This part drives the wheel of a prosthetic finger and must hold it when the motor is off. Positions run along its axis from the point under the wheel's axis, plus to the front.

1. Wheel: bronze, 24 teeth, module 0.6, profile shift 0.5, pressure angle 25 degrees, 11 mm between axes. Its teeth take 0.3 mm more than half the pitch.
2. Rear bearing: a 4.03 mm bronze bore behind a thrust bearing of 4 mm bore; the face to push on is at -5.3.
3. Front bearing: a 3.03 mm bush from 2.7 to 6.1. Its rear face takes the reverse thrust.
4. Motor shaft: 2 mm, with a flat 0.6 mm from the centre, ending at -8.9. The motor's nose is at -13.2.
5. The motor gives 0.1 N m. At rest the wheel pushes with 611 N and must not turn the part.
6. Some 500 grips a day, with a film of grease. 900 a year.

The centre distance and the wheel leave a pitch diameter of 7 mm. With one start the lead angle is atan(0.6 / 7) = 4.9 degrees. At that angle the wheel can't drive back while friction stays above about 0.08, which greased steel on bronze should give but must show in a test.

The bronze teeth get the thickness, so my thread is only 0.62 mm thick at the pitch line. It therefore has to be the hard partner: 420 stainless, turned, hardened, with ground journals and a polished thread. The thread is 6.7 mm long.

The 4 mm rear journal also holds the motor's shaft. A D-shaped socket, 2.06 mm across and 3 mm deep, leaves nearly 1 mm of wall. It is broached while the steel is soft, and a pilot hole runs 1 mm deeper to take the chips.

The front shoulder stops 0.04 mm short of the bush, which is the end play.

The model, in build123d:

```python
"""Worm."""

import math
from build123d import *

MODULE = 0.6
WORM_D = 7
PRESSURE = 25
BACKLASH = 0.025
ADDENDUM, TIP_ROOM, THICKER = 0.8 * MODULE, 0.1, 0.3  # stub teeth; the hard worm's thread gives so much of its thickness to the bronze teeth
LEAD = math.pi * MODULE
THROAT_R, WORM_CREST = WORM_D / 2 - ADDENDUM, WORM_D / 2 + ADDENDUM
WORM_ROOT = THROAT_R - TIP_ROOM
SHAFT_D = 3
WORM_FROM, WORM_TO, WORM_NECK, WORM_SHOULDER, WORM_REAR = -4.3, 2.4, 5.2, 5, -11.7
THRUST_BEARING = (4, 9, 4)
THRUST_AT = -5.8
NOSE_BUSH_AT, NOSE_FLANGE = 2.7, (6, 0.6)  # the flange takes the thrust of opening into the floor of the worm's room: across, thick
SHIM, END_PLAY = (4, 8, 0.5), 0.04  # DIN 988: each worm gets the rings, 0.25 to 0.75 in steps of 0.05, that leave it 0.02 to 0.07 of end play
BUSH_LONG = 2.8
MOTOR_SHAFT, MOTOR_FLAT, SOCKET_PLAY, SOCKET_DEEP, SOCKET_PILOT, SOCKET_MOUTH = 2, 0.6, 0.06, 3, (1.6, -0.2), 2.7
WORM_FLOOR = NOSE_BUSH_AT + NOSE_FLANGE[1]
NOSE_FRONT = WORM_FLOOR + BUSH_LONG
UP = (Align.CENTER, Align.CENTER, Align.MIN)


def outline(plane, points):
    """A polygon on the plane. A third number rounds that corner."""
    face = Face(Wire.make_polygon([p[:2] for p in points]))
    for p in points:
        if len(p) > 2:
            face = face.fillet_2d(p[2], [min(face.vertices(), key=lambda v: math.dist((v.X, v.Y), p[:2]))])
    return plane * (face if face.normal_at().Z > 0 else -face)


def half_section(points):
    """The section (radius, z) of a round piece."""
    return outline(Plane.XZ, points)


def flatted(plane, d, flat):
    """A circle with a flat on its +u side."""
    v = math.sqrt(d * d / 4 - flat * flat)
    return plane * Face(Wire([Edge.make_three_point_arc((flat, v), (-d / 2, 0), (flat, -v)), Edge.make_line((flat, -v), (flat, v))]))


def worm_profile():
    """The rear journal runs in the motor adapter, the front one in a bush."""
    big, small, crest, shoulder, front = THRUST_BEARING[0] / 2, SHAFT_D / 2, WORM_CREST, NOSE_BUSH_AT - END_PLAY, NOSE_FRONT - 0.1
    return [(big - 0.3, WORM_REAR), (big, WORM_REAR + 0.3), (big, THRUST_AT + SHIM[2]), (WORM_NECK / 2, THRUST_AT + SHIM[2]), (WORM_NECK / 2, WORM_FROM), (crest, WORM_FROM), (crest, WORM_TO),
            (WORM_SHOULDER / 2, WORM_TO), (WORM_SHOULDER / 2, shoulder), (small, shoulder), (small, front - 0.3), (small - 0.3, front)]


def groove_half(r):
    return (LEAD / 2 + THICKER + BACKLASH) / 2 + (r - WORM_D / 2) * math.tan(math.radians(PRESSURE))


profile, root, over = worm_profile(), WORM_ROOT, WORM_CREST + TIP_ROOM
rear = profile[0][1]
groove = Solid.sweep(half_section([(root, -groove_half(root)), (over, -groove_half(over)), (over, groove_half(over)), (root, groove_half(root))]), Wire([Edge.make_helix(LEAD, LEAD, WORM_D / 2)]), is_frenet=True)
with BuildPart() as worm:
    revolve(Rot(0, 0, 40) * half_section([(0, rear), *profile, (0, profile[-1][1])]), Axis.Z)
    for turn in range(-3, 2):
        add(Pos(0, 0, turn * LEAD) * groove, mode=Mode.SUBTRACT)
    extrude(flatted(Plane.XY.offset(rear), MOTOR_SHAFT + SOCKET_PLAY, MOTOR_FLAT + SOCKET_PLAY / 2), SOCKET_DEEP, dir=(0, 0, 1), mode=Mode.SUBTRACT)  # takes the gearhead's shaft
    with Locations((0, 0, rear)):
        Cone(SOCKET_MOUTH / 2, 0, SOCKET_MOUTH / 2, align=UP, mode=Mode.SUBTRACT)
    with Locations((SOCKET_PILOT[1], 0, rear)):
        Cylinder(SOCKET_PILOT[0] / 2, SOCKET_DEEP + 1, align=UP, mode=Mode.SUBTRACT)  # room for the broach's chips

result = worm.part
```
